- Sets the liquid's depth in a mist chamber and returns the surplus to the tank below. When the pump stops, the chamber must empty down to its floor by itself.
- Datum: top face of the chamber's floor, mm.
- Ultrasonic discs lie 9.5 below it and need 35 to 40 of liquid over them.
- The floor is polypropylene, 16 thick, with a 16 hole. Two clamps for the discs lie flat against its underside, one on each side of the hole, with their edges 10 from its axis.
- Straight below, the tank's roof is 76 down, with a grommet for a 16 pipe. Its floor is 313 down.
- The pump delivers 0.5 litres a minute.
- The disinfectant attacks brass and aluminium.
- 100 a year.

A plain length of polypropylene tube does this, 16 mm outside with a 2 mm wall. It welds to the chamber's floor and needs only a saw cut and one drilled hole. The weld goes on the floor's underside, since a bead on top would close the weep hole. The disc clamps pass 2 mm from the tube there, so the floor's hole needs a 3 mm chamfer underneath for the bead, which is trimmed flush.

The rim stands 27 mm above the floor, so 36.5 mm of liquid lies over the discs. The surplus spills over the 12 mm bore's edge and adds about 2 mm while the pump runs, still within the range. The tube is 323 mm long and ends 17 mm above the tank's floor, so the return mostly runs in under the surface and doesn't splash.

A 2 mm weep hole sits level with the chamber's floor. Under 26 mm of liquid it passes 0.62 × 3.1 mm² × 0.71 m/s, about 0.08 litres a minute. That is a sixth of the pump's flow, so the level holds while it runs and the pool drains down to the floor once it stops.

The part in OpenSCAD (millimetres):

```openscad
// Standpipe. Its weep hole passes a sixth of the pump's flow, and empties the pool into the tank once the pump stops.
//
// z = 0 is the tube's lower end, 296 below the top of the chamber's floor. SHELF_TOP (the floor's underside) and PIPE_Z (the tube's lower end) are heights above the ground.

$fn = 96;
eps = 0.01;

SHELF_TOP = 680;
FLOOR_T = 16;
DISC_H = 8;
POOL = 35;
PIPE_D = 16;
PIPE_WALL = 2;
PIPE_Z = 400;
PIPE_WEEP = 2;

PIPE_L = SHELF_TOP + DISC_H + POOL - PIPE_Z;
WEEP_AT = [0, PIPE_D / 2, SHELF_TOP + FLOOR_T + PIPE_WEEP / 2 - PIPE_Z];

module pipe(d, wall, length) {
    linear_extrude(length)
        difference() {
            circle(d = d);
            circle(d = d - 2 * wall);
        }
}

difference() {
    pipe(PIPE_D, PIPE_WALL, PIPE_L);
    translate(WEEP_AT + [0, eps, 0])
        rotate([90, 0, 0])
            cylinder(d = PIPE_WEEP, h = PIPE_D / 2 + eps);
}
```
